A geared shaft in a micro servo needs its upper bearing. The journal is 1.99 mm in diameter and 1.1 mm long with a 0.1 mm end chamfer. It turns back and forth at up to 606 rpm, greased.

Take the ceiling of the aluminium cover as z = 0, positive into the metal. The hole there is 3.0 mm H7 and 1.1 mm deep. The bearing must stand 0.05 mm out of the ceiling, because the gear's shoulder runs against it; the shaft has 0.1 mm of end play. Sideways load is 210 N in a stall and about 58 N held for long periods. Temperature -10 to 60 C outside the case. We build 2,000 servos a year with one in each.

There is room for only 0.5 mm of wall between journal and hole, too little for a ball bearing under 210 N. A plain bush in phosphor bronze takes the load and runs well on hardened steel with grease.

The journal bears over about 0.85 mm once the chamfers and the end play are taken off. Pressure is 210 / (2 x 0.85) = 124 MPa in a stall and 34 MPa in lasting use. That is high for a bush, so wear has to be tested.

It is 1.15 mm long, which puts the thrust face 0.05 mm proud. The outside is 3.015 mm for a press fit, with a 0.1 mm chamfer to lead it in. The bore is 2.0 mm H7, with its edge broken by only 0.05 mm so as to keep bearing length. Bore, outside and thrust face are turned in one holding, so they run true to each other. The press fit alone would close the bore by about 0.008 mm and leave the journal hardly any of its 0.01 mm of play, so the bush is pressed in on a sizing pin, which keeps the bore at 2.0 mm H7.

CAD program (build123d, mm):

```python
"""Cover bush. z = 0 is the thrust face, 0.05 mm out of the ceiling, and z runs into the metal; CEILING_Z is the ceiling's height above the servo's underside."""

from collections import namedtuple
from build123d import *

CEILING_Z = 26.1
HUB_H = 0.05
BORE_CHAMFER = 0.1
Bush = namedtuple("Bush", "bore outside z length")
BUSH_CHAMFER = 0.05
BUSH_PRESS = 0.015
COVER_BUSH = Bush(2, 3, CEILING_Z - HUB_H, 1.15)
UP = (Align.CENTER, Align.CENTER, Align.MIN)


def rim_at(part, z, r):
    """The circular edges of radius r at height z."""
    return [e for e in part.edges().filter_by(GeomType.CIRCLE) if abs(e.radius - r) < 1e-4 and abs(e.center().Z - z) < 1e-4]


with BuildPart() as bush:
    Cylinder((COVER_BUSH.outside + BUSH_PRESS) / 2, COVER_BUSH.length, align=UP)
    chamfer(bush.edges().group_by(Axis.Z)[-1], BORE_CHAMFER)
    Hole(COVER_BUSH.bore / 2)
    chamfer(rim_at(bush, 0, COVER_BUSH.bore / 2), BUSH_CHAMFER)

result = bush.part
```
